A lifting seat for children up to 60 kg hangs on a pivot that this piece carries out from an upright steel plate. Measured from the plate's rear face and the piece's own axis, the pivot lies 261 mm behind and 77.5 mm above, held by two 4 mm lugs that are welded to the piece's sides between 138 and 193 mm behind the plate; over the lugs the width may be 39 mm at most. At the plate, a collar of 35 × 30 × 2 mm box tube, 32 mm long, goes round the piece and is welded to both. With the seat lowered, the pivot pushes down with 600 N and rearward with 1,500 N. Use is indoors, and 300 are made a year.

Both forces bend the piece the same way. At the plate they add up to 600 N × 261 mm + 1,500 N × 77.5 mm = 273 N m.

The lugs leave 31 mm of width, so I take box tube 30 wide and 25 high, which measures 38 over the lugs and goes into the collar's 31 × 26 mm bore. With a 3 mm wall its section modulus is about 1,890 mm³, and the stress at the root is 145 MPa, even without the collar's help. I choose S355, which leaves a factor of 2.4 against yield.

A closed tube also resists twisting when the child sits to one side, and its flat sides take the lugs directly.

It is 196 mm long, enough to back the lugs' feet, and ends 65 mm short of the pivot so that the swinging seat has room. There are no holes: it is sawn square at both ends and welded.

CAD program (build123d, mm):

```python
"""Seat beam, built along x from its free end at x = 0 to the plate's rear face at x = 196; z is up."""

from collections import namedtuple
from build123d import *

PITCH = {3: 0.5, 4: 0.7, 5: 0.8, 6: 1.0, 8: 1.25, 10: 1.5, 12: 1.75}
Section = namedtuple("Section", "w h wall r")
HOOP_TUBE = Section(20, 40, 2, 3)
HOOP_X = 133
SEAT_BRACKET_T = 12
SEAT_BRACKET_X = HOOP_X - HOOP_TUBE.w / 2 - SEAT_BRACKET_T
BEAM_TUBE = Section(30, 25, 3, 4)
BEAM_TAIL = -85


def box_section(tube):
    with BuildSketch() as section:
        RectangleRounded(tube.w, tube.h, tube.r)
        RectangleRounded(tube.w - 2 * tube.wall, tube.h - 2 * tube.wall, tube.r - tube.wall, mode=Mode.SUBTRACT)
    return section.sketch.face()


def rod(d, start, way, length, mode=Mode.ADD):
    with Locations(Plane(origin=start, z_dir=way)):
        Cylinder(d / 2, length, align=(Align.CENTER, Align.CENTER, Align.MIN), mode=mode)


def drill(holes):
    """Cuts a list of holes. Threads are drawn at their major diameter; a blind one has its pilot and drill point below it."""
    for hole in holes:
        at, along = Vector(hole.at), Vector(hole.along).normalized()
        rod(hole.d, at - along * 2, along, hole.depth + 2 + (hole.kind != "blind tap"), Mode.SUBTRACT)
        if hole.kind == "blind tap":
            core, deep = hole.d - PITCH[hole.d], hole.depth + 3 * PITCH[hole.d]
            rod(core, at, along, deep, Mode.SUBTRACT)
            with Locations(Plane(origin=at + along * deep, z_dir=along)):
                Cone(core / 2, 0, 0.15 * 2 * core, align=(Align.CENTER, Align.CENTER, Align.MIN), mode=Mode.SUBTRACT)


BEAM_L = SEAT_BRACKET_X - BEAM_TAIL
tube = BEAM_TUBE
length = BEAM_L
holes = ()

with BuildPart() as part:
    extrude(Plane.YZ * box_section(tube), length)
    drill(holes)

result = part.part
```
